The long walls of a pool robot's filter basket are plastic frames with eight windows each. They need a filter panel that the basket is then moulded around.

Windows, from the wall's centre line and the lowest window edge:
- sideways 4.5 to 68 mm and 77 to 150 mm, on both sides;
- upward 0 to 100 mm and 110 to 166 mm, measured vertically.

One wall stands nearly upright, and the other leans by 8.4°. The same panel should serve both, either way round.

- Hold back particles of 150 µm and larger.
- Pass about 4 m³/h per panel with hardly any loss of pressure.
- Be held on every edge by at least 3 mm of frame, with the melt gripping it.
- Survive hosing out after every run, chlorine and sun.
- 48,000 panels a year.

One panel covers all eight windows, so there are no single pieces to place in the mould, and the bars between the windows grip the cloth as well.

Woven polyester is strong when wet and stands chlorine. With openings of 100 µm it stops the required 150 µm, and it is 35 % open. The windows add up to 273 x 156 mm, or 426 cm². So 4 m³/h pass the openings at 0.0011 / (0.0426 × 0.35) = 0.07 m/s, slow enough to cost almost no pressure. The melt runs through the same openings and locks the cloth in the frame.

The panel is 308 mm wide, which gives 4 mm of lap at each side. Its height is 176 mm. It starts 4 mm under the lowest window; on the upright wall it ends 6 mm above the top one. On the leaning wall the same panel reaches less high, 174 mm, and still laps by 4 mm.

It lies flush in the wall and is 0.14 mm thick: openings of 100 µm at 35 % open leave threads of 100 / √0.35 - 100 = 69 µm, and two of them crossed make 0.14 mm. The mould is made to this figure. At 0.3 mm it would stand 0.16 mm off the cloth at the windows, and the melt would flash over it. The basket's designer is asked to draw the panel's recess 0.14 mm deep too. Corners of 2 mm keep the weave from fraying there, and a steel-rule die cuts it from the roll.

The part in build123d (millimetres):

```python
"""Side filter mesh."""

import functools
from build123d import *

WINDOW_COLUMNS, WINDOW_TIERS = [(4.5, 68), (77, 150)], [(46, 146), (156, 212)]
MESH_T = 0.14  # two crossed threads of 0.069; the mould shuts on the cloth at the windows
MESH_LAP = 4
MESH_LOW, MESH_HIGH = WINDOW_TIERS[0][0] - MESH_LAP, WINDOW_TIERS[-1][1] + MESH_LAP + 2


@functools.cache
def make_side_mesh():
    """Polyester cloth with openings of 100 microns, 35 % open; the frame's melt runs through it. Its weave is left out.

    y = 0 is the panel's lower edge, 4 under the lowest window edge. WINDOW_TIERS counts from the pool's floor, 46 under that window edge.
    """
    with BuildPart() as part:
        with BuildSketch():
            RectangleRounded(2 * (WINDOW_COLUMNS[-1][1] + MESH_LAP), MESH_HIGH - MESH_LOW, 2, align=(Align.CENTER, Align.MIN))
        extrude(amount=MESH_T)
    return part.part


result = make_side_mesh()
```
